Design the right gull-wing door of a toy car, 100,000 a year. Datum: the front end of its hinge axis, which runs rearward and falls 4.2°.

- Hinge seats: grooves 3.5 mm wide, open upward, at 0.3 to 2.7 and 31.9 to 34.3 mm along the axis. The roof's underside is 1.95 mm above the axis, and its edge lies 6.25 mm from the axis.
- Friction pad: its edge lies 1.25 mm inboard of the axis, from 3.5 to 14.5 mm along. It springs back a little after each move.
- Doorway: from 22 mm ahead to 36 behind, down to 39.6 below, flush with the body's curved skin.
- Sill lip: top 37.8 mm below, inner face about 34.5 mm outboard.
- Pane: 36 × 14 mm, from 8 mm ahead to 28 behind, its top level with the datum. Two 1.6 mm pegs stand on its back: one 13 behind and 12.1 below, one 25.1 behind and 6.9 below.
- Mirror stud: 3.4 × 2.7 mm, 11.7 ahead, from 12.7 to 15.4 below. The mirror's foot round it, 3.6 mm wide, lies in a flat seat that leans inward by 31° and is 31.9 outboard at 14.4 below.

It must open 80° or more, stay shut, and take 30 N on the pane.

The door has to follow the skin, swing round the roof's edge and hold itself shut. I mould it in ABS as a 1.4 mm shell, with slides for the hinge.

- Two goosenecks reach under the roof. Their inner radius of 6.55 mm clears the roof's edge by 0.3 mm.
- Each ends in a 3.3 mm pin, 3 mm long, which drops into its groove. If the pins took all 30 N, the front one would carry 20 N, as the pane's middle lies nearer to it. Its groove bears 1.8 mm from the pin's root, which gives 10 MPa in bending, against about 40 for ABS.
- At 96° the top edge lies on the roof while the arms lie under it. A push past the stop grips the roof and spares the pins.
- The front hub is 1.8 mm in radius, so it squeezes the pad by 0.55 mm.
- The pad's spring-back would leave the door ajar, so a 5 mm long nose hooks 1 mm down behind the sill's lip.
- Roof and window frame are about 3 mm thick, which leaves room for a rebate that backs the pane's whole rim.
- A gap of 0.25 mm runs round the door.

The part in FreeCAD (millimetres):

```python
"""Right door.

The tables are in the car's frame: x runs rearward from the front axle, y to the right, z up from the ground. The left door is
moved from there to its hinge, with the axis's front end as origin and x along the axis, and is then mirrored.
"""

import math
import FreeCAD as App
import Part
from FreeCAD import Vector

DRAFT = 1
GAP = 0.25
SLIP = 0.15
SILL_Z = 10  # lower edge of body and chassis
FLANK = [  # x, half width at the foot, crease y and z, belt y and z
    (15, 15.5, 14, 30.5, 10, 36), (20, 22.3, 20.3, 31, 14.5, 38), (26, 28.2, 26.7, 31.5, 21, 40),
    (33, 33.6, 32.8, 32, 29, 41.8), (41, 38.2, 38.2, 32.5, 35.7, 43.2), (50, 41.8, 42.3, 33.3, 39.9, 44.2),
    (61, 44.2, 44.9, 35.3, 42.2, 44.7), (75, 45.2, 45.7, 36.8, 43.2, 45.2), (90, 45.4, 45.7, 38.2, 43.6, 45.7),
    (105, 44.9, 45.1, 39.6, 43.5, 46.2), (115, 44, 44.2, 40.3, 42.9, 46.5), (125, 42.3, 42.2, 40.2, 41, 46.1),
    (140, 40, 39.6, 39, 38.6, 45), (165, 37.3, 36.6, 36.3, 35.8, 42.6), (190, 33, 32.4, 34, 31.8, 39.6)]
CANOPY = [  # x, base y and z, corner y and z, crown z, shares of side and top that the corner rounds off
    (15, 8, 36.4, 5, 37, 37.4, 0.45, 0.3), (26, 18, 40.5, 12, 41.4, 41.8, 0.45, 0.3), (34, 25.5, 42.4, 19, 43, 43.3, 0.45, 0.3),
    (40, 30.5, 43.4, 24, 44.1, 44.4, 0.45, 0.3), (44, 33, 44, 27, 45.4, 45.9, 0.45, 0.3), (50, 36.6, 44.6, 29.5, 49.3, 50.2, 0.45, 0.3),
    (58, 40.2, 44.9, 30.5, 55.2, 56.4, 0.45, 0.3), (66, 41.8, 45.1, 30.7, 61.2, 62.5, 0.38, 0.3), (71, 42.3, 45.3, 30.7, 64.5, 65.7, 0.3, 0.27),
    (76, 42.6, 45.5, 31.1, 66, 67, 0.24, 0.22), (83, 42.8, 45.8, 31.6, 66.1, 67.1, 0.17, 0.15), (100, 43, 46.7, 32.4, 65.1, 66.1, 0.12, 0.11),
    (118, 41.9, 47.3, 32.3, 63.5, 64.5, 0.12, 0.1), (124, 40.7, 47.1, 31.7, 62.6, 63.4, 0.11, 0.06), (148, 37.2, 45.2, 30.8, 57.1, 57.6, 0.1, 0.05),
    (170, 34.6, 43.1, 30.3, 51.9, 52.4, 0.15, 0.05), (190, 31.2, 40.6, 29, 47.3, 47.8, 0.25, 0.07)]
HOLLOW = [(15, 0), (42, 0), (50, 1), (60, 1.9), (80, 1.9), (100, 1.1), (114, 0), (190, 0)]  # x, depth under the crease
SCOOP = [  # x, depth, lower and upper edge of the scoop in the sill
    (15, 0, 13.5, 19), (33, 0, 13.5, 19), (48, 1.1, 13, 19), (65, 1.6, 12.7, 19), (85, 1.6, 12.7, 19.3), (97, 1.5, 13, 19.7),
    (104, 0.9, 16, 20), (111, 0, 19, 20.3), (190, 0, 19, 20.3)]
HOLLOW_Z = 22.5
DOOR_WALL, DOOR_SWING = 1.4, 96  # it opens until its top edge lies on the roof
HINGE_Y, HINGE_TILT, HINGE_EDGE_R = 8.2, 4.2, 6.25
HINGE_PIN, HINGE_ARM, NECK, NECK_ROOT, HINGE_ROOF = 3.3, 3.6, 3.6, 3.2, 1.95  # the roof lies HINGE_ROOF above the axis
NECK_R = HINGE_EDGE_R + GAP + 0.05
HINGE = App.Placement(Vector(83.5, -HINGE_Y, 62.9), App.Rotation(Vector(0, 1, 0), HINGE_TILT))
DOOR_SIDE = [(61.3, 72), (61, 23.3, 5.5), (105, 24.4, 11), (114.4, 31, 12), (115.3, 46.5, 30), (119, 64), (119.6, 72)]
DOOR_FRONT = [(83.5, 13, 66.7), (82.8, 30.5, 65.4), (73.7, 36.2, 56.6), (68.2, 38.7, 50.8), (63.2, 42.3, 44.8), (60, 48, 32)]
DOOR_FRONT_ROUND = 5
SILL_LIP = (68, 102)  # from x, to x
CATCH = [(-44, 25.5), (-42.7, 25.5), (-42.35, 24.1), (-41.2, 24.1), (-41.2, 26.7), (-43.8, 26.8)]  # it reaches over the sill's lip
CATCH_X = (4, 9)  # from and to, along the hinge
HINGE_LUGS, PIN_LENGTH = ((3.3, 12.8), (24.6, 31.6)), 3  # from and to, along the hinge
DOOR_FRAME = [(55, 43.5), (69.2, 43.5), (69.2, 51.7), (74.5, 51.7), (74.5, 47.2), (104, 47.2), (104, 43.5), (125, 43.5), (125, 72), (55, 72)]
DOOR_FRAME_Y, DOOR_FRAME_MORE = 16.6, (1.2, -1.5)  # where the thicker wall begins, and how far it stands in and down
WINDOW = [(75.5, 48.9, 1), (108.4, 49.6, 3), (111.6, 61.6, 2.5), (88.8, 63.2, 2.5)]
WINDOW_LEDGE, WINDOW_PEG = 1.5, 1.6  # the rebate behind the pane
WINDOW_PEGS = [(96.5, -37, 50.8), (108.6, -34, 56)]  # their tips
MIRROR_FOOT = App.Placement(Vector(71.8, -40.1, 48.5), App.Rotation(Vector(0, 0, 1), Vector(0, -1, 0.6)))
MIRROR_PEG, MIRROR_PEG_END = [(70.1, 47.5), (73.5, 47.5), (73.5, 50.2), (71.8, 50.2)], 37.2  # slanted, so that its head swings past the pillar
STALK_WIDTH = 3.6
STALK = [(-40.88, 47.2), (-38.54, 51.1), (-44.4, 55.8), (-46.6, 53.8)]


def outline(points, inward=0):
    """A flat wire through counterclockwise corners (u, v) or (u, v, radius), moved inward."""
    corners = [Vector(*p[:2]) for p in points]
    ways = [(b - a).normalize() for a, b in zip(corners, corners[1:] + corners[:1])]
    rounded = []
    for p, corner, way, onward in zip(points, corners, ways[-1:] + ways[:-1], ways):
        left, next_left = Vector(-way.y, way.x), Vector(-onward.y, onward.x)
        corner = corner + (left + next_left) * (inward / (1 + way.dot(onward)))
        if len(p) == 2:
            rounded.append([corner])
            continue
        turn = math.atan2(way.cross(onward).z, way.dot(onward))
        radius = math.copysign(p[2], turn) - inward  # negative where the outline turns right
        reach = radius * math.tan(turn / 2)
        start, end = corner - way * reach, corner + onward * reach
        centre = start + left * radius
        middle = centre + (corner - centre).normalize() * abs(radius)
        rounded.append([start, middle, end])
    edges = []
    for before, here in zip(rounded[-1:] + rounded[:-1], rounded):
        edges.append(Part.LineSegment(before[-1], here[0]).toShape())
        if len(here) == 3:
            edges.append(Part.Arc(*here).toShape())
    return Part.Wire(edges)


def prism(points, turn, start, end, taper=0, inward=0):
    """An outline at start, drawn to end and narrowing by taper degrees."""
    more = (end - start).Length * math.tan(math.radians(taper))
    wires = [outline(points, inward), outline(points, inward + more)]
    for wire, place in zip(wires, (start, end)):
        wire.Placement = App.Placement(place, turn)
    return Part.makeLoft(wires, True, True)


def along_y(points, start, end, taper=0, inward=0):
    return prism(points, App.Rotation(Vector(1, 0, 0), 90), Vector(0, start, 0), Vector(0, end, 0), taper, inward)


def along_x(points, start, end, taper=0, inward=0):
    return prism(points, App.Rotation(Vector(1, 1, 1), 120), Vector(start, 0, 0), Vector(end, 0, 0), taper, inward)


def peg(start, end, d):
    """A round peg with a lead-in at its end."""
    way = end - start
    solid = Part.makeCylinder(d / 2, way.Length)
    solid = solid.makeChamfer(0.3, [e for e in solid.Edges if e.CenterOfMass.z > way.Length - 0.1])
    return solid.transformed(App.Placement(start, App.Rotation(Vector(0, 0, 1), way)).toMatrix())


def polar(radius, degrees):
    return radius * math.cos(math.radians(degrees)), radius * math.sin(math.radians(degrees))


def sizes_at(rows, x):
    """The sizes at x, on smooth curves through the rows that never overshoot them."""
    k = min(max(sum(r[0] <= x for r in rows) - 1, 0), len(rows) - 2)

    def rate(i, c):
        return (rows[i + 1][c] - rows[i][c]) / (rows[i + 1][0] - rows[i][0])

    def slope(i, c):
        p, q = rate(max(i - 1, 0), c), rate(min(i, len(rows) - 2), c)
        return 2 * p * q / (p + q) if p * q > 0 else 0

    h = rows[k + 1][0] - rows[k][0]
    t = (x - rows[k][0]) / h
    return [(1 + 2 * t) * (1 - t) ** 2 * rows[k][c] + t * t * (3 - 2 * t) * rows[k + 1][c]
            + h * t * (1 - t) * ((1 - t) * slope(k, c) - t * slope(k + 1, c)) for c in range(1, len(rows[0]))]


def inset(corners, x, depth):
    """The corners (y, z) of a half section, from the foot up to the middle, moved square to the skin by depth."""
    here, ahead, behind = ([Vector(*p) for p in corners(x + step)] for step in (0, -2, 2))
    normals = [Vector((b - a).y, -(b - a).x).normalize() for a, b in zip(here, here[1:])]
    pairs = zip([Vector(1, 0), *normals[1:-1], normals[-1], Vector(0, 1)], [Vector(1, 0), *normals[:-1], Vector(0, 1)])
    out = []
    for p, a, b, (m, n) in zip(here, ahead, behind, pairs):
        way = (m + n).normalize()
        out.append(p - way * (depth * math.hypot(1, (b - a).dot(way) / 4) / way.dot(n)))
    return out


def hull_corners(x):
    foot, crease_y, crease_z, belt_y, belt_z = sizes_at(FLANK, x)
    base_y, base_z, corner_y, corner_z, crown, _, share = sizes_at(CANOPY, x)
    peak = corner_z + 2 * (crown - corner_z) / (1 + share)
    return [(foot, SILL_Z - 2), (crease_y, crease_z), (belt_y, belt_z), (base_y, base_z), (corner_y, corner_z), (0, peak)]


def bezier(poles):
    curve = Part.BezierCurve()
    curve.setPoles(poles)
    return curve.toShape()


def hull_section(x, depth):
    """The cabin and tail across x: the skin at that depth."""
    foot, crease, belt, base, corner, peak = inset(hull_corners, x, depth)
    side_share, top_share = sizes_at(CANOPY, x)[5:]
    eave, shoulder = corner + (base - corner) * side_share, corner + (peak - corner) * top_share
    scoop, low, high = sizes_at(SCOOP, x)

    def flank(z, deep=0):
        return Vector(foot.x + (crease.x - foot.x) * (z - foot.y) / (crease.y - foot.y) - deep, z)

    lip, sill = flank(high, -scoop / 4), flank(HOLLOW_Z, -scoop / 4)
    spans = [(foot, flank(low)), (flank(low), flank(0.35 * low + 0.65 * high, 1.85 * scoop), lip), (lip, sill),
             (sill, flank(0.35 * HOLLOW_Z + 0.65 * crease.y, 2 * sizes_at(HOLLOW, x)[0]), crease)]
    spans += [(crease, belt), (belt, base), (base, eave), (eave, corner, shoulder)]
    right = [[Vector(x, p.x, p.y) for p in span] for span in spans]
    left = [[Vector(x, -p.y, p.z) for p in span[::-1]] for span in right[::-1]]
    roof, floor = [right[-1][-1], Vector(x, 0, peak.y), left[0][0]], [left[-1][-1], right[0][0]]
    return Part.Wire([bezier(span) for span in (*right, roof, *left, floor)])


def hull(depth=0):
    """Cabin and tail as one solid, depth under the skin."""
    sections = [hull_section(x, depth) for x in range(FLANK[0][0], FLANK[-1][0] + 1, 5)]
    return Part.makeLoft(sections, True, False, False, 8)


outside, inside = hull(), hull(DOOR_WALL)


def door_shape(inward=0):
    """The left door's share of the skin. Its front and top edges are turned about the hinge, so that it swings clear."""
    to_hinge = HINGE.inverse()
    front = [(p.x, -math.hypot(p.y, p.z)) for p in (to_hinge.multVec(Vector(x, -y, z)) for x, y, z in DOOR_FRONT)]
    front[0], front[1] = (front[0][0], -HINGE_EDGE_R), (*front[1], DOOR_FRONT_ROUND)
    profile = Part.Face(outline([*front, (front[-1][0] - 3, -70), (45, -70), (45, -HINGE_EDGE_R)], inward))
    profile.rotate(Vector(0, 0, 0), Vector(1, 0, 0), -60)
    shape = profile.revolve(Vector(0, 0, 0), Vector(1, 0, 0), 140).transformed(HINGE.toMatrix())
    return shape.common(along_y(DOOR_SIDE, -48, -HINGE_Y, 0.6, inward))


def window_pegs(grow=0):
    return [Part.makeCylinder((WINDOW_PEG + grow) / 2, y + 10 * grow + 46, Vector(x, -46, z), Vector(0, 1, 0))
            for x, y, z in WINDOW_PEGS]


def door_skin():
    """The skin with the seat for the mirror's foot, and the rebate in which the pane lies with its whole rim."""
    x = MIRROR_FOOT.Base.x
    seat = Part.makeBox(STALK_WIDTH + 0.3, 9, STALK[1][1] - STALK[0][1] + 0.3,
                        Vector(x - STALK_WIDTH / 2 - 0.15, -45, STALK[0][1] - 0.15))
    beyond = Part.makeBox(300, 300, 150, Vector(-150, -150, 0)).transformed(MIRROR_FOOT.toMatrix())
    rebate = along_y(WINDOW, -46, -26, 0.6, -0.1).cut(inside)
    return outside.cut(seat.common(beyond)).cut(rebate)


def window_opening():
    opening = along_y([(x, z, max(radius, WINDOW_LEDGE + 0.5)) for x, z, radius in WINDOW], -46, -26, 0.6, WINDOW_LEDGE - 0.1)
    return opening.multiFuse(window_pegs(0.3))


def door_cut():
    return door_shape(GAP).cut(window_opening()).cut(along_y(MIRROR_PEG, -35, -45, inward=-SLIP / 2))


def door_room():
    """Roof and window frame are 3 thick, to carry the pane and a hand's push against the stop"""
    frame = along_y(DOOR_FRAME, -50, -DOOR_FRAME_Y, 0.6).cut(inside.translated(Vector(0, *DOOR_FRAME_MORE)))
    return inside.cut(frame).cut(along_y(MIRROR_PEG, -44, -MIRROR_PEG_END, DRAFT, -1.2))


def between_lugs():
    """The room between a door's goosenecks, which widens toward the hinge for draft."""
    x1, x2 = HINGE_LUGS[0][1], HINGE_LUGS[1][0]
    foot = -NECK_R - NECK
    corners = []
    for y in (foot - 2, 4):
        more = (y - foot) * math.tan(math.radians(DRAFT))
        corners.append((Vector(x1 - more, y, -12), Vector(x2 + more, y, -12)))
    (a, b), (d, c) = corners
    return Part.Face(Part.makePolygon([a, b, c, d, a])).extrude(Vector(0, 0, 24))


def hinge_lugs():
    """Two goosenecks with their pins, about the hinge's own x axis

    Fully open, the door's top edge lies on the roof and the arms lie under it, 11 apart. A push past the stop thus grips the roof
    and leaves the pins unloaded: 30 N on the door's lower edge gives 145 N there, and 32 MPa in the necks.
    """
    arm = NECK_R + NECK - HINGE_ARM / 2 - 0.1
    angle = 180 + DOOR_SWING - math.degrees(math.asin(HINGE_ROOF / HINGE_EDGE_R) - math.asin(HINGE_ARM / 2 / HINGE_EDGE_R))
    along = Vector(0, *polar(1, angle))

    def arm_outline(x, inward):
        r = HINGE_ARM / 2 - inward
        near = Vector(x, 0, 0)
        far = near + along * arm
        side = along.cross(Vector(1, 0, 0)) * r
        return Part.Wire([
            Part.LineSegment(near - side, far - side).toShape(),
            Part.Arc(far - side, far + along * r, far + side).toShape(),
            Part.LineSegment(far + side, near + side).toShape(),
            Part.Arc(near + side, near - along * r, near - side).toShape()])

    # the bend is rounded about the axis, and ends square at the arm
    r = NECK_R + NECK
    bend = [(-r, NECK_ROOT), (-r, -r * math.sqrt(3), r), (r, -r / math.sqrt(3)), (r, NECK_ROOT)]
    bend_end = [polar(20, angle), polar(20, angle + 180), (-20, 20), (-20, -20)]
    slope = math.tan(math.radians(0.6))
    room = between_lugs()
    (x0, x1), (x2, x3) = HINGE_LUGS
    lugs = []
    for start, end, way in ((x1 + 1, x0, -1), (x2 - 1, x3, 1)):  # 1 longer, down to the room between them
        length = abs(end - start)
        first, last = -slope, (length - 1) * slope
        neck = along_x(bend, start, end, 0.6, first).common(along_x(bend_end, start, end, 0.6, first))
        neck = neck.cut(Part.makeCone(NECK_R + first, NECK_R + last, length, Vector(start, 0, 0), Vector(way, 0, 0)))
        neck = neck.fuse(Part.makeLoft([arm_outline(start, first), arm_outline(end, last)], True, True)).removeSplitter()
        pin = peg(Vector(end, 0, 0), Vector(end + way * PIN_LENGTH, 0, 0), HINGE_PIN)
        lugs.append(neck.cut(room).fuse(pin))
    return lugs


def door_catch():
    """A nose inside the door's lower edge, about the hinge. It snaps over the sill's lip and keeps the door shut against the pad's spring-back"""
    x0, x1 = SILL_LIP
    profile = Part.Face(Part.makePolygon([Vector(x0, y, z) for y, z in CATCH + CATCH[:1]]))
    catch = profile.extrude(Vector(x1 - x0, 0, 0)).transformed(HINGE.inverse().toMatrix())
    return catch.common(Part.makeBox(CATCH_X[1] - CATCH_X[0], 50, 50, Vector(CATCH_X[0], -50, -50)))


def make_left_door():
    """Built about its hinge."""
    shell = door_skin().common(door_cut()).cut(door_room())
    return shell.transformed(HINGE.inverse().toMatrix()).multiFuse([*hinge_lugs(), door_catch()])


piece = make_left_door()

result = piece.mirror(Vector(0, 0, 0), Vector(0, 1, 0))
Part.show(result)
```
